A head plate swings beside an aluminium arm and is then locked to it. Two identical parts keep the two 3 mm apart, one at the pivot and one at the lock, and the plate rubs on them while it swings.

Datum: the arm's face. In it are two seats 11 mm across and 3.2 mm deep, and the parts must stay in these when the head is removed. Through one runs a shoulder screw, 7.97 mm across, whose end must reach the floor of the seat. Through the other runs an M6 bolt. The plate has a 6.6 mm slot at the bolt, so the part needs enough face to bear on both sides of it.

Locking presses the plate on with about 400 N. The swing is up to 90 degrees, by hand, several times a week, without grease. Adhesive and solvent may reach them. We need 400 a year.

Anodised aluminium rubbing on aluminium can score without grease, so a spacer of another metal goes between. Brass turns quickly from bar and is nickel plated. Spigot and bore are cut in one chucking, so they run true to each other.

The spigot is 11.04 mm for a light press in the 11 mm seat. It is 3 mm long, so the flange meets the arm before the spigot bottoms. The flange is 3 mm thick, which sets the gap, and 15 mm across, which leaves about 3 mm of flat face between the bore's chamfer and the rim, clear of the slot on both sides.

One bore serves both places. At 8.1 mm it still clears the 7.97 mm shoulder after plating and pressing have closed it slightly, and the M6 bolt passes freely. The full ring of the face is about 112 mm², so 400 N presses with 3.6 MPa; where the slot crosses it the pressure is higher but still small for brass.

The model, in build123d:

```python
"""Tilt spacer."""

from build123d import *

LEAD_IN = 0.5
TILT_SPACER = (15, 3)
SPACER_SPIGOT = (11, 3)
SPACER_PRESS = 0.04
SPACER_BORE = 8.1  # plated and pressed in, it still clears the pivot screw's shoulder


def outline(corners):
    """A polygon; a third number rounds that corner."""
    with BuildSketch() as sketch:
        area = sum(a[0] * b[1] - b[0] * a[1] for a, b in zip(corners, corners[1:] + corners[:1]))
        Polygon(*[c[:2] for c in (corners if area > 0 else corners[::-1])], align=None)
        for x, y, r in (c for c in corners if len(c) > 2):
            fillet(sketch.vertices().sort_by_distance((x, y, 0))[0], r)
    return sketch.sketch


def section(profile):
    """The half section (radius, z) of a round piece."""
    return Plane.XZ * outline(profile)


SPIGOT_R = (SPACER_SPIGOT[0] + SPACER_PRESS) / 2
TILT_SPACER_OUTSIDE = [(SPIGOT_R - 0.3, -SPACER_SPIGOT[1]), (SPIGOT_R, LEAD_IN - SPACER_SPIGOT[1]), (SPIGOT_R, 0), (TILT_SPACER[0] / 2, 0), (TILT_SPACER[0] / 2, TILT_SPACER[1])]
TILT_SPACER_INSIDE = [(SPACER_BORE / 2 + LEAD_IN, TILT_SPACER[1]), (SPACER_BORE / 2, TILT_SPACER[1] - LEAD_IN), (SPACER_BORE / 2, -SPACER_SPIGOT[1])]

with BuildPart() as part:
    revolve(section(TILT_SPACER_OUTSIDE + TILT_SPACER_INSIDE), Axis.Z)

result = part.part
```
